The underside of a kettle's lift-out lid faces boiling water and steam, must hold against 3 N while pouring and come out with less than 25 N, seal friction included. From the ledge it rests on, in a bore of 51 mm radius with a flat wall 31.4 mm from the axis, the bore narrows 12 mm down to a throat of 43.5 mm radius, where two pockets 16 mm wide and 1.5 mm deep, square to the flat, have their upper edges 20 mm down; the flat wall has a window in its middle 47 mm wide. Above it come a seal 3.2 mm high, with an inner radius of 47.8 mm and a flat 28.1 mm from the axis, and the lid's top, whose underside is 7 mm above the ledge at the centre, where a 3.5 mm screw with a 6.6 mm head comes up from below. Users push the lid in roughly aligned, 200,000 lids a year.

Polypropylene stands boiling water and bends well, so plate and catches can be one moulding. The plate is D-shaped, 2 mm thick and 100.4 mm across, which leaves 0.8 mm in the bore.

Two legs, 12 mm wide and 1.8 mm thick, hang into the throat. Their noses must spring in by 1.2 mm, about 21 mm below the plate: 1.5 × 1.8 × 1.2 / 21² = 0.7 % strain. The ramp is 35 degrees to the axis going in and 55 coming out, so the lid goes in more easily than it leaves. I estimate 13 N to release it cold, before the seal's friction; that needs a test.

Two sloping fins, 35 mm either side of centre, slide down the flat wall beside its window and turn the lid square. A raised rim holds the seal, 0.2 mm larger than the seal's bore so that it grips. The screw's head sits in a central well.

CAD program (FreeCAD, mm):

```python
"""Lid plate."""

import math

import FreeCAD as App
import Part
from FreeCAD import Vector

WALL = 2
RIB = 1.4
ST35 = (2.8, 4, 7.4, 7.5)
GLASS_T = 2.2
NECK_R = 49.5
LEDGE_Z = 208
NECK_GAP = 1.8
GROOVE_IN = NECK_R - GLASS_T - NECK_GAP
THROAT_R = GROOVE_IN - WALL
LID_R = 50.2
LID_FLAT = -30.5
LID_CORNER = 8
LID_SEAT = 5
KNOB_Z = 217
FIN_H, FIN_LEAD, FIN_L, FIN_Y = 9, 6, 12, 35
LEG_L = 23.7
LEG_W = 12
LEG_T = 1.8
LEG_CATCH = 1.2
LATCH_Z = 188
SEAL_INSET = 2.2
SEAL_H = 3.2
CATCH_PLAY = 0.2

ORIGIN = Vector(0, 0, 0)
Z_AXIS = Vector(0, 0, 1)


def pin(d, tip, root, draft=0.6):
    """A drafted boss or core pin along z, d across at its tip."""
    length = abs(root - tip)
    return Part.makeCone(
        d / 2,
        d / 2 + length * math.tan(math.radians(draft)),
        length,
        Vector(0, 0, tip),
        Vector(0, 0, 1 if root > tip else -1),
    )


def rectangle(length, width, z):
    """A rectangular wire centred on the z axis."""
    x, y = length / 2, width / 2
    return Part.makePolygon([
        Vector(-x, -y, z),
        Vector(x, -y, z),
        Vector(x, y, z),
        Vector(-x, y, z),
        Vector(-x, -y, z),
    ])


def rib(length, thick, tip, root, draft=0.6):
    """A drafted rib or slot that stands along z, length by thick at its tip."""
    grow = 2 * abs(root - tip) * math.tan(math.radians(draft))
    return Part.makeLoft(
        [rectangle(length, thick, tip), rectangle(length + grow, thick + grow, root)],
        True,
        True,
    )


def profile(points, y=0):
    """A face in the XZ plane, moved to y, from its (x, z) corners."""
    corners = [Vector(x, y, z) for x, z in points]
    return Part.Face(Part.makePolygon(corners + corners[:1]))


top = KNOB_Z - WALL - LEDGE_Z

fin = profile([
    (0.1, 0.8),
    (0.1, 0),
    (FIN_LEAD, -FIN_H),
    (FIN_L - 2, -FIN_H),
    (FIN_L, 0.8),
], -WALL).extrude(Vector(0, 2 * WALL, 0))
fin_edges = [
    e for e in fin.Edges
    if all(abs(v.Z + FIN_H) < 1e-5 for v in e.Vertexes)
    and abs(e.Vertexes[0].Y - e.Vertexes[-1].Y) > WALL
]
fin = fin.makeFillet(1, fin_edges).common(rib(3 * FIN_L, RIB, -FIN_H, 1))

outer, nose, edge = THROAT_R - 0.3, THROAT_R + LEG_CATCH, LATCH_Z - LEDGE_Z - CATCH_PLAY
# a leg's nose clicks into a pocket in the throat: a ramp of 35 degrees going in, and of 55 coming out
legs = profile([
    (outer - LEG_T, 1),
    (outer, 1),
    (outer, edge + 0.3),
    (nose, edge - 0.75),
    (nose, edge - 1.2),
    (outer - 0.1, -LEG_L),
    (outer - LEG_T + 0.35, -LEG_L),
]).revolve(ORIGIN, Z_AXIS, 360)
legs = legs.common(rib(LEG_W, 3 * LID_R, -LEG_L, 1))

# the lid in plan: round, with a flat that leaves the spout's throat open
cx = LID_FLAT + LID_CORNER
cy = math.sqrt((LID_R - LID_CORNER) ** 2 - cx**2)
scale = LID_R / math.hypot(cx, cy)
tx, ty = cx * scale, cy * scale  # where the corner meets the round
turn = math.atan2(cy, -cx)  # the angle that a corner spans
mx = cx - LID_CORNER * math.cos(turn / 2)
my = cy + LID_CORNER * math.sin(turn / 2)
outline = Part.Wire([
    Part.LineSegment(Vector(LID_FLAT, cy, 0), Vector(LID_FLAT, -cy, 0)).toShape(),
    Part.Arc(Vector(LID_FLAT, -cy, 0), Vector(mx, -my, 0), Vector(tx, -ty, 0)).toShape(),
    Part.Arc(Vector(tx, -ty, 0), Vector(LID_R, 0, 0), Vector(tx, ty, 0)).toShape(),
    Part.Arc(Vector(tx, ty, 0), Vector(mx, my, 0), Vector(LID_FLAT, cy, 0)).toShape(),
])

# the seal's seat: one drafted section, taken along the flat, the corners and the round
lean = SEAL_H * math.tan(math.radians(0.6))
seat_x = LID_FLAT + SEAL_INSET
section = profile([
    (seat_x, WALL),
    (seat_x + 1.6, WALL),
    (seat_x + 1.6 - lean, WALL + SEAL_H),
    (seat_x + lean, WALL + SEAL_H),
], -cy)
corner_axis = Vector(cx, -cy, 0)
turn_deg = math.degrees(turn)
seat_flat = section.extrude(Vector(0, 2 * cy, 0))
seat_corner = section.revolve(corner_axis, Z_AXIS, turn_deg)
seat_round = section.rotated(corner_axis, Z_AXIS, turn_deg).revolve(
    ORIGIN, Z_AXIS, 360 - 2 * turn_deg
)
seat = seat_flat.multiFuse([
    seat_corner,
    seat_round,
    seat_corner.mirror(ORIGIN, Vector(0, 1, 0)),
]).removeSplitter()

plate = Part.Face(outline).extrude(Vector(0, 0, WALL))
bottom_edges = [e for e in plate.Edges if all(abs(v.Z) < 1e-5 for v in e.Vertexes)]
part = (
    plate.makeFillet(0.8, bottom_edges)
    .fuse(seat)
    .fuse(pin(ST35[3] + 3.6, top, WALL))
    .cut(pin(ST35[3], LID_SEAT, 0))
    .cut(Part.makeCylinder(ST35[1] / 2, top + 1))
)
for side in (1, -1):  # they slide down the flat wall and turn the lid square
    part = part.fuse(fin.translated(Vector(LID_FLAT, side * FIN_Y, 0)))
part = part.fuse(legs).removeSplitter()

result = part
Part.show(result)
```
